A delivery robot's lower compartment needs a ledge under its doors. It closes the front between base and doors, and sheds drips outward. Sizes in mm: x from the robot's middle, y from its centre with the doors toward −y, z from the floor.

- Outside flush with the cabinet: front at y −237, about 400 wide, corner radius 74.
- Base shell's top at z 262; seam 0.6.
- Doors stop at z 272, 2 above a 0.8 thick switching mat stuck on the ledge. The mat's socket, 9 × 8, hangs down at x 176, y −176.
- Compartment liner: front face at y −199, floor at z 270.5. A loose drip tray on it must not slide out.
- M4 screws at x ±110, z 255, through the liner's front into nuts behind it.
- Frame between x −166 and 166 behind the liner's front; side panels begin at y −157.7.
- Goods of 10 kg may be rested on it.
- Indoors, wiped daily; 2,000 a year.

The doors and the mat fix the top at 272 − 2 − 0.8 = 269.2 mm. The base shell fixes the lower edge at 262.6. That leaves a shallow shell 6.6 mm high, which I mould in ABS with 3 mm walls; 2,000 a year carries the tool. If someone leans on the ledge, the 0.6 mm seam closes and the base shell shares the load; 10 kg resting there is to be tested.

Two arms run back outside the frame to the side panels. The front top edge has a 5 mm radius, with 2 mm inside it, so the wall stays even.

An upstand 1.8 mm thick and 7 mm high covers the joint to the liner. It ends 5.7 mm above the compartment's floor, so drips run outward and the tray stays in.

Two tabs reach down to the screws. Their slots are open below, so the whole part draws straight up and down and the mould needs no slide. A 10 × 9 mm opening lets the mat's socket through.

The part in CadQuery (millimetres):

```python
"""Threshold. The ledge under the doors. Its two tabs share the screws in the liner's front; its upstand sheds drips outward and keeps the drip tray in."""

import math
import cadquery as cq

CABINET_L, CABINET_W, CORNER_R = 474, 400, 74
WALL, SEAM, DRAFT = 3, 0.6, 0.6
SILL_Z = 262
PANEL_Y = 158
THRESHOLD_Z, THRESHOLD_R = 270, 5
MAT_T, MAT_SOCKET_AT, MAT_SOCKET, UPSTAND = 0.8, (176, -176), (9, 8, 6), (316, 7)
LEDGE_Z = THRESHOLD_Z - MAT_T
PANEL_RIB_T = 1.8
SHELF_Z = (268, 568)
FRAME_X = 166
BAY_Y = (-199, 204)
BAY_SCREW_X = (-110, 110)
BAY_SCREW_DROP = 13


def slope(degrees):
    return math.tan(math.radians(degrees))


def end_block(inset, back, z, height, top_r):
    """The cabinet's end toward -Y, as far back as y = back; its short sides close in by 2 degrees toward the front."""
    front, half = CABINET_L / 2 - inset, CABINET_W / 2 - inset
    nose, tail = (half + (y + PANEL_Y) * slope(2) for y in (-front, back))
    return (
        cq.Workplane("XY", origin=(0, 0, z))
        .polyline([(-nose, -front), (nose, -front), (tail, back), (-tail, back)])
        .close()
        .extrude(height)
        .edges("|Z")
        .edges("<Y")
        .fillet(CORNER_R - inset)
        .faces(">Z")
        .edges("not >Y")
        .fillet(top_r)
    )


mouth, low = BAY_Y[0], SILL_Z + SEAM
ledge = end_block(0, -PANEL_Y - SEAM, low, LEDGE_Z - low, THRESHOLD_R)
hollow = end_block(WALL, -PANEL_Y + 5, low, LEDGE_Z - WALL - low, THRESHOLD_R - WALL)
ledge = ledge.cut(hollow)

opening = cq.Workplane("XY", origin=(0, mouth, low)).box(2 * FRAME_X, -mouth, 20, centered=(True, False, False))
ledge = ledge.cut(opening)

upstand = (
    cq.Workplane("XY", origin=(0, mouth - PANEL_RIB_T / 2, LEDGE_Z))
    .rect(UPSTAND[0], PANEL_RIB_T)
    .extrude(UPSTAND[1], taper=DRAFT)
)
ledge = ledge.union(upstand)

mat_socket = (
    cq.Workplane("XY", origin=(*MAT_SOCKET_AT, LEDGE_Z - WALL))
    .rect(MAT_SOCKET[0] + 2 * 0.5, MAT_SOCKET[1] + 2 * 0.5)
    .extrude(WALL)
    .edges("|Z")
    .fillet(1)
)
ledge = ledge.cut(mat_socket)

screw_z = SHELF_Z[0] - BAY_SCREW_DROP
for x in BAY_SCREW_X:
    tab = (
        cq.Workplane("YX", origin=(x, mouth - WALL / 2, LEDGE_Z - WALL))
        .rect(WALL, 30)
        .extrude(LEDGE_Z - WALL - (screw_z - 6), taper=DRAFT)
    )
    notch = (
        cq.Workplane("XZ", origin=(x, mouth + 6, screw_z))
        .polyline([(-2.6, -8), (2.6, -8), (2.2, 2.3), (-2.2, 2.3)])
        .close()
        .extrude(12)
        .edges("|Y")
        .edges(">Z")
        .fillet(2)
    )
    ledge = ledge.union(tab).cut(notch)

result = ledge
```
